The piston of a double-acting gripper cylinder, 800 a year, on air of 3 to 8 bar.

Heights count from its lower stop, a flat face. The bore is an anodised oval, 56 x 42.5. The travel is 17.8, and the upper stop is a flat roof at 25.3. From the roof hangs a boss, 19 across and 6.3 deep, round the rod. The lower stop has a pocket in its middle, 29 across and 6 deep.

The rod is 12 in diameter. With the piston down its end is at -0.6, with an M6 thread in it. Up to 1,600 N passes up and 1,500 N down.

Air enters below through a window that ends at 1.0 in the right end of the bore, and above through the roof at the left. The sliding seal must never cross either.

Two magnetic switches sit outside the front wall, 5 to each side of the middle, and must sense the piston.

The roof at 25.3 less 17.8 of travel leaves a rim 7.5 high. It is milled from 6061-T6, light and not magnetic, and hard anodised. The oval stops it turning, so no pin is needed.

A dish 20 across and 6.6 deep takes the boss. That leaves only 0.9 of floor, too little for a screw, so a hub 27 across runs 5.6 down into the lower pocket. It holds a countersunk M6 screw, a pilot for the rod and a seat for a small O-ring that seals the screw.

The rim has 0.15 of play a side. An X-ring of 2.62 section lies in a groove 3.2 wide and is squeezed by 14 per cent. The groove spans 2.7 to 5.9, so it stays at least 1.6 from either air inlet.

Channels 8 wide and 1 deep let air behind the piston when it rests on a stop. Two magnets, 6 x 3, are bonded into pockets in the top of the rim, on the switches' side.

The part in OpenSCAD (millimetres):

```openscad
// Piston. The origin is the middle of the rim's underside. The oval keeps it from turning

$fn = 96;
eps = 0.01;

EDGE_BREAK = 0.3;
SLOT_PITCH = 10;
BORE_L = 56;  // an oval with about the area of a round bore of 50
BORE_W = 42.5;
PISTON_H = 7.5;
PISTON_PLAY = 0.15;
PISTON_GROOVE_W = 3.2;
PISTON_GROOVE_DEPTH = 2.25;
PISTON_GROOVE_Z = 4.3;
CHANNEL_W = 8;  // lets air behind the piston at its stops
CHANNEL_DEPTH = 1;
CHANNEL_X = 18;
HUB_D = 27;
HUB_H = 5.6;
DISH_D = 20;
DISH_DEPTH = 6.6;
PILOT_DEPTH = 1.5;
PISTON_HOLE_D = 6.2;
MAGNET_D = 6;  // both are bonded north pole up, so that their fields add at the switches
MAGNET_H = 3;
MAGNET_Y = -14.5;
GLUE_GAP = 0.2;
SCREW_SEAT_D = 8.5;
SCREW_SEAT = 0.75;
ROD_D = 12;
SUNK_HEAD_D = 13.44;  // ISO 10642: head diameter of an M6
SUNK_BELOW = 0.1;
COUNTERSINK_D = SUNK_HEAD_D + 2 * SUNK_BELOW;

// A slot with its arcs' centres the given distance apart along x.
module slot(centres, w) {
    hull()
        for (x = [-centres / 2, centres / 2])
            translate([x, 0]) circle(d = w);
}

module bore_outline(grow = 0) {
    slot(BORE_L - BORE_W, BORE_W + 2 * grow);
}

// The room of a hole that runs down from z = 0, with a chamfered mouth and a flat floor.
module drilled(d, depth, mouth) {
    rotate_extrude()
        polygon([
            [0, eps], [0, -depth], [d / 2, -depth], [d / 2, -mouth],
            [d / 2 + mouth, 0], [d / 2 + mouth, eps]
        ]);
}

module rim() {
    difference() {
        hull() {
            linear_extrude(PISTON_H)
                bore_outline(-PISTON_PLAY - EDGE_BREAK);
            translate([0, 0, EDGE_BREAK])
                linear_extrude(PISTON_H - 2 * EDGE_BREAK)
                    bore_outline(-PISTON_PLAY);
        }
        translate([0, 0, PISTON_GROOVE_Z - PISTON_GROOVE_W / 2])
            linear_extrude(PISTON_GROOVE_W)
                difference() {
                    bore_outline();
                    bore_outline(-PISTON_GROOVE_DEPTH);
                }
    }
}

module hub() {
    translate([0, 0, -HUB_H]) {
        cylinder(h = EDGE_BREAK, r1 = HUB_D / 2 - EDGE_BREAK, r2 = HUB_D / 2);
        translate([0, 0, EDGE_BREAK])
            cylinder(h = HUB_H - EDGE_BREAK + eps, d = HUB_D);
    }
}

difference() {
    union() {
        rim();
        hub();
    }

    // The screw's countersink, dish for the boss, pilot for the rod and seat for the O-ring
    translate([0, 0, -HUB_H - eps]) {
        cylinder(h = HUB_H, d = PISTON_HOLE_D);
        cylinder(h = (COUNTERSINK_D - PISTON_HOLE_D) / 2 + eps,
                 r1 = COUNTERSINK_D / 2 + eps, r2 = PISTON_HOLE_D / 2);
    }
    translate([0, 0, PISTON_H - DISH_DEPTH]) {
        cylinder(h = DISH_DEPTH + eps, d = DISH_D);
        drilled(ROD_D, PILOT_DEPTH, EDGE_BREAK);
        translate([0, 0, -PILOT_DEPTH - SCREW_SEAT])
            cylinder(h = PILOT_DEPTH + SCREW_SEAT, d = SCREW_SEAT_D);
    }

    // Air channels, from the rim below and from the dish above, and a magnet pocket behind each switch slot
    for (x = [-BORE_L / 2, BORE_L / 2])
        translate([x, 0, -eps])
            linear_extrude(CHANNEL_DEPTH + eps)
                slot(BORE_L - 2 * CHANNEL_X, CHANNEL_W);
    translate([0, 0, PISTON_H - CHANNEL_DEPTH])
        linear_extrude(CHANNEL_DEPTH + eps)
            slot(2 * CHANNEL_X, CHANNEL_W);
    for (x = [-SLOT_PITCH / 2, SLOT_PITCH / 2])
        translate([x, MAGNET_Y, PISTON_H])
            drilled(MAGNET_D + GLUE_GAP, MAGNET_H + EDGE_BREAK, EDGE_BREAK);
}
```
